Wanted: the spinning cup that breaks liquid into drops on one side of a crop sprayer, 300 a year. The crew must be able to tell it at a glance from the cup on the other side.

- Drive: a motor shaft from above, 8 mm across, with a shoulder and then 9 mm of M5 thread. The shoulder lies 17 mm below a fixed floor, 60 mm across. Drag tightens the thread.
- Speed: 6,000 to 12,000 rpm, with up to 0.04 N m available.
- Feed: 1.75 L/min lands 5 mm from the axis. The fixed 4 mm pipe comes down at radius 21, bends by 50° toward the shaft from the floor's underside on, at a radius of 8 mm, and ends 9 mm from the axis, 14 mm below the floor.
- Drops must leave evenly all round, not in sheets.
- It must run true, and resist pesticides and rinsing.

Balance decides the process: cup, rim and thread are turned in one chucking from 6061-T6, so they share an axis. Purple anodising marks the side and protects the metal.

The cup is 22 mm high and widens from 26 to 56 mm. Its inside slopes outward without a step, so liquid landing near the shaft climbs the wall as a film. The slope also passes outside the bent feed pipe. The rim stops 1 mm below the fixed floor, which covers it.

At 12,000 rpm the rim moves at 35 m/s. Throwing 0.029 kg/s takes 0.029 × 35 × 0.028 = 0.028 N m, within the motor's 0.04 N m; a much larger rim would exceed it.

A plain lip would shed sheets. The lip is 1 mm thick at its edge and has 45 notches, 1.5 mm wide and 0.8 mm deep, 3.9 mm apart, that split the film.

The 6 mm floor gives the M5 thread more than its diameter in length and seats the shaft's shoulder.

The model, in FreeCAD:

```python
"""Purple spray cone, the right way up. The fixed floor's underside is at z = -281, the shaft's shoulder at z = -298."""

import FreeCAD as App
import Part
from FreeCAD import Vector

CONE_Z, CONE_D, CONE_FLOOR, CONE_RIM, CONE_LIP, CONE_NOTCHES, CONE_NOTCH = (-304, -282), (26, 56), 6, 4, 1, 45, (1.5, 0.8)


def turned(points):
    """Revolves a (radius, z) profile about z."""
    corners = [Vector(r, 0, z) for r, z in points]
    face = Part.Face(Part.makePolygon(corners + corners[:1]))
    return face.revolve(Vector(0, 0, 0), Vector(0, 0, 1), 360)


(z0, z1), (d0, d1) = CONE_Z, CONE_D
p = turned([(2.5, z0), (d0 / 2, z0), (d1 / 2, z1 - CONE_RIM), (d1 / 2, z1), (d1 / 2 - CONE_LIP, z1), (d0 / 2, z0 + CONE_FLOOR), (2.5, z0 + CONE_FLOOR)])
notch = Part.makeBox(6, CONE_NOTCH[0], CONE_NOTCH[1], Vector(d1 / 2 - 1 - 3, -CONE_NOTCH[0] / 2, z1 - CONE_NOTCH[1]))
p = p.cut([notch.rotated(Vector(0, 0, 0), Vector(0, 0, 1), i * 360 / CONE_NOTCHES) for i in range(CONE_NOTCHES)])

result = p
Part.show(result)
```
